The elbow end of a robot's upper arm: it holds the elbow drive and plugs into the arm's tube. The elbow axis is y, through the datum; z points up the arm.

- Drive: 56 across, seat at y 28, output face at y 34, rear cover at y −28.6. Pilot 39, 2 mm dowel 24 below the axis, six M3 on 48, the first 30° from the dowel. The cover must be free for its plug.
- The forearm's bracket turns from y 34 outward.
- Tube: ends at z 40, 47 outside; 38 bore, 32 deep. Screw holes for M3 on both y sides, at z 47 and 57.
- Loads: 30 N m about the elbow, and 30 N m about the arm's axis.
- The same piece should serve left and right arms.
- 100 a year.

Drive axis and tube axis cross at right angles, so this is a milled piece, from a block of 7075-T6. It is a round head of 31 radius with a neck up to the tube.

The drive slides in from the inner side, through a 56.6 bore that leaves 2.7 mm of wall, and is bolted to a 5 mm seat. The seat's outer face is at y 33, 1 mm short of the turning bracket. On the other side the housing stops at y −22, so the drive's cover stands out and its plug is free.

The spigot is 37.9 across and fills 24 mm of the tube's bore. It is hollowed to 24, and the 7 mm wall left is tapped through for four M3 screws. Twist puts 30/(4 × 0.019) = 395 N on each, which friction holds from 2.6 kN of preload. The screws lie opposite each other, so the piece turned half round fits the other arm.

The part in build123d (millimetres):

```python
"""Elbow housing. The origin is 200 above the elbow axis, which lies at z = -200."""

import math
from types import SimpleNamespace as Sizes
from build123d import *

X, Y, Z = Vector(1, 0, 0), Vector(0, 1, 0), Vector(0, 0, 1)
MILLED = 0.1  # play of a bore or spigot that an end mill finishes
LEAD = 0.5  # lead-in chamfer
PILOT = 2  # depth of pilots and dowels
METRIC = {2: (0.4, 2.4, 3.8, 4.3, 1.5), 2.5: (0.45, 2.9, 4.5, 5, 2), 3: (0.5, 3.4, 5.5, 6, 2.5), 4: (0.7, 4.5, 7, 7.6, 3), 5: (0.8, 5.5, 8.5, 9.5, 4),
          6: (1, 6.6, 10, 11, 5), 8: (1.25, 9, 13, 14, 6), 10: (1.5, 11, 16, 17, 8), 12: (1.75, 13.5, 18, 19, 10)}
SINK = 0.3  # a cap head lies this far under its face
LENGTHS = (4, 5, 6, 8, 10, 12, 14, 16, 18, 20, 22, 25, 28, 30, 32, 35, 40, 45, 50, 55, 60)
BOARD = 1.6


def hollow_unit(d, **given):
    """Sizes of a hollow unit. Its axis is Z, the face that it is bolted by is z = 0, and the output points up."""
    u = Sizes(d=d, ring=5, ledge=0.8, spring=0.5, lip=1, air=0.5, sensing=6, wall=1.5, cord=1, liner=1.1, seal=2, **given)
    u.face = u.plate + 1
    u.front = -u.gear  # reducer to housing
    u.mesh = u.front + PILOT + u.air  # where the teeth begin
    u.stack0 = u.front - u.ring + u.air - u.coil
    u.stack1 = u.stack0 - u.stack
    u.back = u.stack1 - u.coil - u.air - PILOT  # housing to end plate
    u.seat0 = u.front + u.ledge  # front face of the front rotor bearing
    u.seat1 = u.back + PILOT - u.air  # and of the rear one
    u.board = u.seat1 - u.bearing[2] - u.spring - u.lip - u.sensing
    u.end = u.board - BOARD - u.parts - u.wall
    u.tie_head = u.end + u.tie + SINK
    u.tie_length = min(n for n in LENGTHS if n >= u.front - u.tie_head + 2 * u.tie)  # a tie screw goes two diameters or more into the reducer
    u.tapped = math.ceil(u.tie_head + u.tie_length - u.front + 1.5)
    u.recess = min(u.flex + 3, u.mount[2] - u.tie - 6)
    u.room = u.mount[2] - METRIC[u.tie][3] - 2
    u.tail = u.bearing[0] - 1  # the rotor shaft's rear end
    u.way = u.tube[0] - 2 * u.tube[1]  # the cable's way through the tube
    u.boss = max(u.socket, u.tube[0] + 2)  # what the tube socket and the code disc's hub take of the board
    u.track = u.boss + 7.2  # the code disc's circle of marks
    return u


U56 = hollow_unit(56, mount=(6, 3, 48), out=(6, 3, 28), tie=2.5, dowel=2, plate=5, web=7, pilot=39, hub=37, spigot=18, race=8, rollers=3, gear=19, flex=35, teeth=5,
                  motor=(38, 26, 15), stack=9, coil=2, bearing=(12, 18, 4), magnet=24, tube=(8, 0.8), parts=4.5, socket=9, amps=10, grams=(185, 47, 21), newton_metres=0.6)
ARM = Sizes(elbow=200, side=34, twist=125, pitch=75, roll=48, wrist_side=28, hand=36)
UPPER_ARM = Sizes(collar=(74, 66), flange=-13, top=61, waist=-62, end=(47, -160), spigot=(38, 24), screws=(-143, -153), head=31, neck=22, inner=-22, slot=(-112, 12, 28))


def on(origin, normal, across=None):
    """A plane through origin."""
    normal = Vector(normal)
    return Plane(Vector(origin), x_dir=Vector(across) if across else (Y if abs(normal.X) > 0.9 else X), z_dir=normal)


def polar(r, degrees, centre=(0, 0)):
    return (centre[0] + r * math.cos(math.radians(degrees)), centre[1] + r * math.sin(math.radians(degrees)))


def bolt_circle(count, d, first=None):
    """Evenly spaced points, half a step off the X axis unless first is given."""
    return [polar(d / 2, (180 / count if first is None else first) + k * 360 / count) for k in range(count)]


def half_section(points):
    """The half section of a round piece from (diameter, z) or (diameter, z, chamfer)."""
    corners, out = [Vector(p[0] / 2, p[1]) for p in points], []
    for k, (p, c) in enumerate(zip(points, corners)):
        out += [c + (corners[j] - c).normalized() * p[2] for j in (k - 1, (k + 1) % len(points))] if len(p) > 2 else [c]
    with BuildSketch(Plane.XZ) as sketch:
        with BuildLine():
            Polyline(*out, close=True)
        make_face()
    return sketch.sketch


def turn(points, mode=Mode.ADD):
    return revolve(half_section(points), Axis.Z, mode=mode)


def rounds_on(plane, points, profile, mode=Mode.SUBTRACT):
    """A round hole or boss at each point; profile is (diameter, depth under the plane)."""
    tool = turn([(0, -profile[0][1]), *((d, -z) for d, z in profile), *([(0, -profile[-1][1])] if profile[-1][0] else [])], Mode.PRIVATE)
    with Locations(plane), Locations(*points):
        add(tool, mode=mode)


def drill(plane, points, d, depth):
    rounds_on(plane, points, [(d, 0), (d, depth)])


def boss(plane, points, d, height, edge=0):
    rounds_on(plane, points, [(d - 2 * edge, -height), (d, edge - height), (d, 0)] if edge else [(d, -height), (d, 0)], Mode.ADD)


def bore(plane, points, d, depth):
    """A seat with a lead-in."""
    rounds_on(plane, points, [(d + 2 * LEAD, 0), (d, LEAD), (d, depth)])


def clearance(plane, points, m, depth, sunk=0):
    hole, wide = METRIC[m][1], METRIC[m][3]
    rounds_on(plane, points, [(wide, 0), (wide, sunk), (hole, sunk), (hole, depth)] if sunk else [(hole, 0), (hole, depth)])


def tap(plane, points, m, depth, through=False):
    """A thread; a blind one has the tap drill's hole and point under it."""
    pitch = METRIC[m][0]
    core, end = round(m - pitch + 0.01, 1), depth + 2 * pitch
    rounds_on(plane, points, [(m, 0), (m, depth)] + ([] if through else [(core, depth), (core, end), (0, end + core / 2 / math.tan(math.radians(70)))]))


def belt(circles):
    """A face inside a belt laid anticlockwise round circles (x, y, r); r = 0 is a corner, r < 0 a hollow."""
    runs = []
    for (x0, y0, r0), (x1, y1, r1) in zip(circles, circles[1:] + circles[:1]):
        way = math.atan2(y1 - y0, x1 - x0) - math.asin((r1 - r0) / math.hypot(x1 - x0, y1 - y0))
        side = Vector(math.sin(way), -math.cos(way))
        runs.append((Vector(x0, y0) + side * r0, Vector(x1, y1) + side * r1))
    with BuildSketch() as sketch:
        with BuildLine():
            for (a, b), (c, _) in zip(runs, runs[1:] + runs[:1]):
                Line(a, b)
                if (c - b).length > 1e-6:
                    TangentArc(b, c, tangent=b - a)
        make_face()
    return sketch.sketch


def pad(plane, face, z0, z1, mode=Mode.ADD):
    """The face, drawn on the plane, from z0 to z1 along its normal."""
    return extrude(plane.offset(z0) * face, z1 - z0, dir=plane.z_dir, mode=mode)


def seat_for(u, plane, dowels=(0,)):
    """The ring that a unit is bolted to: pilot, dowel and sunk screws. plane is the unit's own."""
    count, m, circle = u.mount
    bore(plane.reverse(), [(0, 0)], u.pilot, u.plate)
    drill(plane.reverse(), [polar(circle / 2, angle) for angle in dowels], u.dowel, u.plate)
    clearance(plane.offset(u.plate), bolt_circle(count, circle), m, u.plate, m + SINK)


SIDE = on((0, 0, 0), -Y, X)


def across(face, y0, y1, mode=Mode.ADD):
    """A side view, from y0 to y1."""
    pad(SIDE, face, -max(y0, y1), -min(y0, y1), mode)


def flank(k, y):
    """The plane at y on side k, for holes given as (x, z); see on_flank."""
    return on((0, k * y, 0), k * Y, X)


def on_flank(k, points):
    return [(x, -k * z) for x, z in points]


def elbow_plane():
    return on((0, ARM.side - U56.face, -ARM.elbow), Y, -Z)


a, plane = UPPER_ARM, elbow_plane()
(spigot, high), z = a.spigot, a.end[1]
with BuildPart() as part:
    across(belt([(0, -ARM.elbow, a.head), (a.neck + 8, z - 8, -8), (a.neck, z, 0), (-a.neck, z, 0), (-a.neck - 8, z - 8, -8)]), a.inner, ARM.side - 1)
    boss(Plane.XY.offset(z), [(0, 0)], spigot - MILLED, high, LEAD)
    drill(Plane.XY.offset(z + high), [(0, 0)], spigot - 14, high)
    drill(flank(-1, -a.inner), on_flank(-1, [(0, -ARM.elbow)]), U56.d + 0.6, plane.origin.Y - a.inner)
    seat_for(U56, plane)
    for k in (1, -1):
        tap(flank(k, spigot / 2), on_flank(k, [(0, level) for level in a.screws]), 3, 9, through=True)

result = part.part
```
